- The back wall of the welded box from which a harvester head hangs and tilts. Datum: tilt axis, head upright.
- It joins two 15 mm side plates, inner faces 55 mm either side of the middle. Their rear edges run upright, 250 mm behind the axis.
- At the top it meets a seat plate whose upper face is 860 mm above the axis and whose rear edge is 160 mm behind it.
- Tilted 125°, the box's heel rests on two rubber pads, 58 mm wide and 38 mm high. Their faces lie in a plane 25 mm from the axis, centred 151 and 233 mm along it. They press with up to 32 kN together.
- A cylinder stretches the box with 141 kN, 155 mm off its middle.
- Two M12 eye bolts: 760 mm up in the middle, and 650 mm up, 30 mm left.
- Brush and hoses rub on it. 150 a year.

The wall has three runs: a heel for the pads, an upright back and a slope to the seat plate. Bending them from one 110 mm strip avoids two cross welds in a part that is stretched for every tree. Wear plate, 10 mm thick, takes the rubbing.

The heel follows the pads' plane, which lies 35° above level when the head is tilted down. It is flat from 80 to 244 mm along that plane. The first pad lies wholly on the flat; the second runs 8 mm onto the start of the bend.

The back stands 244 mm behind the axis, 6 mm inside the side plates' edges. That leaves a corner for the outer weld.

Both bends are about 55°, with a 60 mm inside radius. The outer skin stretches 10 / 130 = 8%, which is mild for this hard plate.

The two eye bolt holes get their M12 threads after welding.

CAD program (CadQuery, mm):

```python
"""Link web. The back of the link, the welded box, between its sides.

x runs to the right, y forward and z up; the tilt axis lies at y = -190, z = 745.
"""

import math
import cadquery as cq

PLATE = 10
STOUT = 15
THICK = 20
BACK_Y = -140
BACK_FACE = BACK_Y - PLATE
PAD_T = 15
TILT_Y, TILT_Z, TILT_RANGE = -190, 745, 125
LINK_X = 70
LINK_REAR = -440
LINK_RECESS = 6
HEAD_Z = 1585
HEAD_EDGE = -350
HEAD_SLOPE_Z = 1548
HEAD_TOP = HEAD_Z + THICK
EYE_BOLTS = [(0, 1505), (-30, 1395)]
BEND = 60  # inner radius of the bends


def polar(radius, angle, centre=(0, 0)):
    return centre[0] + radius * math.cos(math.radians(angle)), centre[1] + radius * math.sin(math.radians(angle))


def on_heel(along):
    """A point (y, z) of the link's heel, which lies on the pads when the head is tilted down."""
    stand = BACK_FACE - PAD_T - TILT_Y
    return polar(along, 270 - TILT_RANGE, polar(stand, 360 - TILT_RANGE, (TILT_Y, TILT_Z)))


def heel_at(y):
    return on_heel((y - on_heel(0)[0]) / math.cos(math.radians(270 - TILT_RANGE)))


def corners(points):
    """Selects the edges across the plate at these points (y, z)."""
    a, b = [cq.selectors.NearestToPointSelector((0, *p)) for p in points]
    return a + b


rear = LINK_REAR + LINK_RECESS
shape = [on_heel(80), heel_at(rear), (rear, HEAD_SLOPE_Z), (HEAD_EDGE - 6, HEAD_TOP - 2)]
x = LINK_X - STOUT

# The inner face, one plate thickness in front of the outer one
heel_bend = 180 - TILT_RANGE
head_bend = math.degrees(math.atan2(shape[3][0] - shape[2][0], shape[3][1] - shape[2][1]))
inner = [
    polar(PLATE, 180 - TILT_RANGE, shape[0]),
    (rear + PLATE, shape[1][1] + PLATE * math.tan(math.radians(heel_bend / 2))),
    (rear + PLATE, shape[2][1] - PLATE * math.tan(math.radians(head_bend / 2))),
    polar(PLATE, -head_bend, shape[3]),
]

plate = cq.Workplane("YZ").polyline(shape + inner[::-1]).close().extrude(x, both=True)
plate = plate.edges(corners(inner[1:3])).fillet(BEND)
plate = plate.edges(corners(shape[1:3])).fillet(BEND + PLATE)

eye_holes = cq.Workplane("XZ", origin=(0, rear, 0)).pushPoints(EYE_BOLTS).circle(6).extrude(-PLATE)

result = plate.cut(eye_holes)
```
